Each finger of a robot's gripping hand is moved by a central pinion. This part joins pinion, slide and finger. Four a year.

Axes: X from the pinion's axis, Y along the travel with y = 0 at the finger's gripping face, z = 0 on the slide's top.

- Pinion: module 0.8, 18 teeth, from z = 0.5 to 6.5. It runs along the part from y = 0 to -40. Peak torque 2 N m, all of it here if the other finger is free.
- Slide: x = 2.5 to 22.5, y = -30 to 10; M3 threads 3.5 mm deep at x = 20, y = -18 and -2.
- Finger: stands on z = 7.3, from y = 9 to 24; M3 threads at x = 0, y = 12.5 and 20.
- The opposite finger's slide passes below at z = 0, and its rack alongside, with tips at x = -6.4.
- A fixed plate lies above z = 7.8.
- At full opening this part must meet a stop at y = 24.

With all the torque on one side, the teeth take 278 N (2 N m / 7.2 mm). Over a 6 mm face that is about 120 MPa at the root. This is too much for repeated use in 6061, so the part is 7075-T6, milled on both sides before the teeth are cut.

Twenty tooth gaps run from y = -45 to 2.5 and cover the pinion's whole path. The bar is 7 mm high. Along its outer side it drops to a 3 mm ledge, where two M3 screws hold it to the slide with their heads below the bar's top.

A foot reaches across the hand's centre line to carry the finger. It ends at x = -5.5, 0.9 mm short of the other rack, and starts at y = 9, 1 mm clear of the pinion's tips when the hand is closed. Its underside is relieved 0.5 mm and its screw heads are sunk 3.7 mm, so the other slide passes beneath. Its end face is the stop.

CAD program (CadQuery, mm):

```python
"""Finger rack. y = 0 is the finger's gripping face; z = 51 is the slide's top."""

import math
import cadquery as cq

STROKE = 40
HAND_MODULE = 0.8
HAND_TEETH = 18
RACK_Z = 51
FINGER_ROOT = 58.3
RAIL_AT = 12.5
CARRIAGE_AT = -10
CARRIAGE_HOLES = [(RAIL_AT + x, CARRIAGE_AT + y) for x in (7.5, -7.5) for y in (-8, 8)]
CARRIAGE_SCREWS = CARRIAGE_HOLES[:2]
FINGER_SCREWS = (12.5, 20)
LEDGE = 3
FINGER_SEAT = 3.7
FINGER_FRONT = 9
FINGER_BACK = 24
BACKLASH = 0.1
SCREWS = {2: (0.4, 3.8, 1.5, 2.4, 4.3), 3: (0.5, 5.5, 2.5, 3.4, 6), 4: (0.7, 7, 3, 4.5, 7.6), 5: (0.8, 8.5, 4, 5.5, 9.5), 6: (1, 10, 5, 6.6, 11), 8: (1.25, 13, 6, 9, 14)}
RACK_LINE, RACK_PITCH, RACK_GAPS = HAND_MODULE * HAND_TEETH / 2, math.pi * HAND_MODULE, (-18, 2)


def block(x, y, z):
    """A block between these limits."""
    return cq.Workplane("XY", origin=(x[0], y[0], z[0])).box(x[1] - x[0], y[1] - y[0], z[1] - z[0], centered=False)


tips, slope, tab = RACK_LINE - HAND_MODULE, math.tan(math.radians(20)), FINGER_FRONT
gap = lambda x: RACK_PITCH / 4 + BACKLASH / 2 + (RACK_LINE - x) * slope

rack = (
    cq.Workplane("XY", origin=(0, 0, RACK_Z))
    .polyline([(tips, -STROKE - 8), (23, -STROKE - 8), (23, FINGER_BACK), (-5.5, FINGER_BACK), (-5.5, tab), (tips + 3, tab), (tips + 3, tab - 4.8), (tips, tab - 4.8)])
    .close()
    .extrude(7)
    .edges("|Z")
    .filter(lambda e: abs(e.Center().x - tips - 3) < 0.01)
    .fillet(2.2)
    .union(block((-5.5, tips), (tab, FINGER_BACK), (RACK_Z, FINGER_ROOT)))
    .cut(block((16.5, 24), (-STROKE - 9, FINGER_BACK + 1), (RACK_Z + LEDGE, FINGER_ROOT)))
    .cut(block((-6, 24), (tab - 1, FINGER_BACK + 1), (RACK_Z, RACK_Z + 0.5)))  # it passes over the other finger's carriage
)

deep, wide = RACK_LINE + 1.25 * HAND_MODULE, tips - 0.1
gaps = cq.Workplane("XY", origin=(0, 0, RACK_Z))
for y in [k * RACK_PITCH for k in range(*RACK_GAPS)]:
    gaps = gaps.polyline([(wide, y - gap(wide)), (deep, y - gap(deep)), (deep, y + gap(deep)), (wide, y + gap(wide))]).close()
rack = rack.cut(gaps.extrude(FINGER_ROOT - RACK_Z))

clearance, head = SCREWS[3][3:]
ledge = cq.Workplane("XY", origin=(0, 0, RACK_Z + LEDGE))
underside = cq.Workplane(cq.Plane(origin=(0, 0, RACK_Z), xDir=(1, 0, 0), normal=(0, 0, -1)))
rack = (
    rack.copyWorkplane(ledge)
    .pushPoints(CARRIAGE_SCREWS)
    .hole(clearance, LEDGE)
    .copyWorkplane(underside)
    .pushPoints([(0, -y) for y in FINGER_SCREWS])
    .cboreHole(clearance, head, FINGER_SEAT, 8)
)

result = rack
```
